Once a servo motor's stator is wound, each slot must be shut toward the rotor, and the two coils in it, which belong to different phases on a 480 V supply, must be kept apart. One part does both.

Radii are measured from the motor's axis along the slot's middle.

- Two insulating lips, 2 mm apart, form the mouth, from 39.7 to 42.7.
- The rotor turns at radius 38.8.
- Behind the lips the coils leave a 2 mm gap down the slot's middle. Their inner corners are bevelled by 1.8 mm.
- The slot's lined floor is at 53.8.
- The slot's lining is 72 mm long, and the part has to cover all of it.
- It is pushed in from the end of the stack, past finished coils, and must not drop toward the rotor.
- 135 °C, varnished; 240,000 a year.

Pushed in endwise, the wedge needs one section over its whole 72 mm. It is therefore an extruded profile of PPS-GF40, cut to length, which stays stiff at 135 °C.

The section has three parts. A stem 1.9 mm wide fills the 2 mm between the lips, with 0.1 mm of play for sliding. It ends at radius 39.7, flush with the lips and 0.9 mm clear of the rotor.

Behind the lips the stem widens to a head of 5.2 mm. This overlaps each lip by 1.6 mm, so the wedge can't fall inward. The head tapers outward and so uses the space that the coils' bevelled corners leave.

From the head a fin 1.2 mm thick runs out between the coils to radius 52.9. It parts the phases over almost the full depth, and stops 0.9 mm short of the lined floor so that it never jams there. Its tip is pointed and rounded, to slip past the wire.

The model, in CadQuery:

```python
"""Slot wedge. Its stem fills the gap between the liner's lips, and its head catches behind them.

z is the motor's axis. x runs along a tooth, and the slot's middle lies 15 degrees from it, toward y.
"""

import math
import cadquery as cq

TEETH = 12
SHEET, SHEETS = 0.5, 132  # the stator's sheets: thickness with their coating, and number
SHOE_BACK = 41
YOKE = 52.5
LINER_T = 0.5
LINER_LIP = 39.7
LINER_OVER = 3  # it stands out of the stack, so that the way from wire to iron is over 3
LINER_L = SHEET * SHEETS + 2 * LINER_OVER
WEDGE_W, WEDGE_PLAY, WEDGE_NECK, WEDGE_FIN, WEDGE_TIP = 5.2, 0.1, 44.6, 1.2, 53.3  # the head shuts the slot, and the fin parts its two phases
NEEDLE_LANE = 2
COIL_SPAN = (SHOE_BACK + LINER_T, YOKE - LINER_T)


def polar(radius, angle):
    return radius * math.cos(math.radians(angle)), radius * math.sin(math.radians(angle))


def lean(length, angle):
    return length * math.tan(math.radians(angle))


def across_slot(corners):
    """The corners, then their mirror images about the slot's middle; the last one lies on it."""
    mirrored = [polar(math.hypot(x, y), 360 / TEETH - math.degrees(math.atan2(y, x))) for x, y in corners[-2::-1]]
    return [*corners, *mirrored]


def in_slot(radius, side):
    """The point that lies so far out along the slot's middle, and so far from it toward the tooth along x."""
    (x, y), (u, v) = polar(radius, 180 / TEETH), polar(side, 180 / TEETH - 90)
    return x + u, y + v


def beside_lane(x, side):
    """The y at which a line that runs so far beside the slot's middle crosses x."""
    return lean(x, 180 / TEETH) - side / math.cos(math.pi / TEETH)


x, stem = COIL_SPAN[0], (NEEDLE_LANE - WEDGE_PLAY) / 2
head = [in_slot(LINER_LIP, stem), (x, beside_lane(x, stem)), (x, beside_lane(x, WEDGE_W / 2)), in_slot(WEDGE_NECK, WEDGE_FIN / 2)]
fin = [in_slot(WEDGE_TIP - WEDGE_FIN, WEDGE_FIN / 2), in_slot(WEDGE_TIP, 0)]

result = (
    cq.Workplane("XY")
    .polyline(across_slot([*head, *fin]))
    .close()
    .extrude(LINER_L)
    .edges("|Z")
    .edges(">X")  # the fin's tip
    .fillet(0.3)
)
```
